- Links the pan motor's shaft, above, to the arm that carries the rest of a camera gimbal, below. It turns endlessly with them.
- Datum: the arm's upper face on the pan axis.
- Shaft: its end is at Z 45.5, 25 mm outside with a 13 mm bore and four M3 threads on a 19 mm circle at 45°. It must be centred.
- Arm: 30 mm wide, with slots for four M3 screws at X ±11, Y ±12.5. It slides ±4 mm along Y for balance.
- Four 2.2 mm leads come down the shaft's bore and go on through the arm.
- Load: about 2 kg hangs here, 80 N in a landing; 20 N sideways, 100 mm under the datum.
- All screws are fitted from below. 50 a year.

The piece is a hollow spacer, and its job is to keep the arm true to the shaft. I turn it from 6061-T6.

At the top, a 25.05 mm pilot, 1 mm deep, centres the shaft. A 5 mm web under it takes the four screws. They go in from below, so the bore is 27 mm: their heads reach out to about 12.4 mm from the axis. The web's 13 mm hole matches the shaft and passes the leads.

The lower end is 40 mm across, because the arm's screws lie 16.7 mm out and need metal on both sides. The threads are 7.5 mm deep. Above them a chamber of 37 mm thins the wall to 1.5 mm to save mass, and the neck above is 31 mm.

The side load bends the neck by 20 N × 146 mm = 2.9 N m, only 2.4 MPa. So the walls are set by what can be turned cleanly, and stiffness is ample.

The part in FreeCAD (millimetres):

```python
"""Pan drum."""

import math
import FreeCAD as App
import Part
from FreeCAD import Vector

THICK = 3
PITCH = {2: 0.4, 2.5: 0.45, 3: 0.5, 4: 0.7}
CLEAR = {2: 2.4, 2.5: 2.9, 3: 3.4, 4: 4.5}
LEAD_IN = 0.4
POST_THREAD = 7.5
BUFFER_H = 10
BUFFER_Z = 344.5
SPIDER_Z = BUFFER_Z + BUFFER_H
PAN_Z = SPIDER_Z + THICK
SHAFT_OUT = -7
SHAFT_BORE = 13
OUTPUT_PCD = 19
PILOT_D, PILOT_L = 25.05, 1
DRUM_D, DRUM_NECK_D, DRUM_BORE, DRUM_Z, DRUM_H, DRUM_WEB, DRUM_SCREW = 40, 31, 27, 305, 31, 5, (11, 12.5)
DRUM_CHAMBER_D, DRUM_CHAMBER = 37, (10, 29)
DRUM_TOP = PAN_Z + SHAFT_OUT + PILOT_L
UP = Vector(0, 0, 1)
DOWN = Vector(0, 0, -1)


def polar(r, angle):
    return r * math.cos(math.radians(angle)), r * math.sin(math.radians(angle))


def bolt_circle(d, start=45):
    return [polar(d / 2, start + 90 * k) for k in range(4)]


def corners(x, y):
    return [(i * x, j * y) for i in (-1, 1) for j in (-1, 1)]


def drilled(shape, places, way, d, depth):
    return shape.cut([Part.makeCylinder(d / 2, depth, place, way) for place in places])


def tapped(shape, places, way, d, depth):
    """Blind threads, each running that way from its place, with two pitches of pilot under them."""
    shape = drilled(shape, places, way, d, depth)
    return drilled(shape, places, way, d - PITCH[d], depth + 2 * PITCH[d])


def half_section(points):
    """The (radius, z) outline of a turned piece."""
    outline = [Vector(r, 0, z) for r, z in points]
    return Part.Face(Part.makePolygon(outline + outline[:1]))


def turned(points):
    return half_section(points).revolve(Vector(0, 0, 0), UP, 360)


def groove(shape, inner, outer, span):
    return shape.cut(turned([(inner / 2, span[0]), (outer / 2, span[0]), (outer / 2, span[1]), (inner / 2, span[1])]))


DRUM_L = DRUM_TOP - DRUM_Z
DRUM_SEAT = DRUM_L - PILOT_L - DRUM_WEB
DRUM_OUTSIDE = [(DRUM_D / 2 - 1, 0), (DRUM_D / 2, 1), (DRUM_D / 2, DRUM_H), (DRUM_NECK_D / 2, DRUM_H + 3), (DRUM_NECK_D / 2, DRUM_L - LEAD_IN), (DRUM_NECK_D / 2 - LEAD_IN, DRUM_L)]
DRUM_PILOT = [(PILOT_D / 2 + 0.2, DRUM_L), (PILOT_D / 2, DRUM_L - 0.2), (PILOT_D / 2, DRUM_L - PILOT_L), (SHAFT_BORE / 2, DRUM_L - PILOT_L)]
DRUM_INSIDE = [(SHAFT_BORE / 2, DRUM_SEAT), (DRUM_BORE / 2, DRUM_SEAT), (DRUM_BORE / 2, 0)]

drum = turned(DRUM_OUTSIDE + DRUM_PILOT + DRUM_INSIDE)
drum = groove(drum, DRUM_BORE, DRUM_CHAMBER_D, DRUM_CHAMBER)
drum = drilled(drum, [Vector(x, y, DRUM_L - PILOT_L) for x, y in bolt_circle(OUTPUT_PCD)], DOWN, CLEAR[3], DRUM_WEB)
drum = tapped(drum, [Vector(x, y, 0) for x, y in corners(*DRUM_SCREW)], UP, 3, POST_THREAD)

result = drum.removeSplitter()
Part.show(result)
```
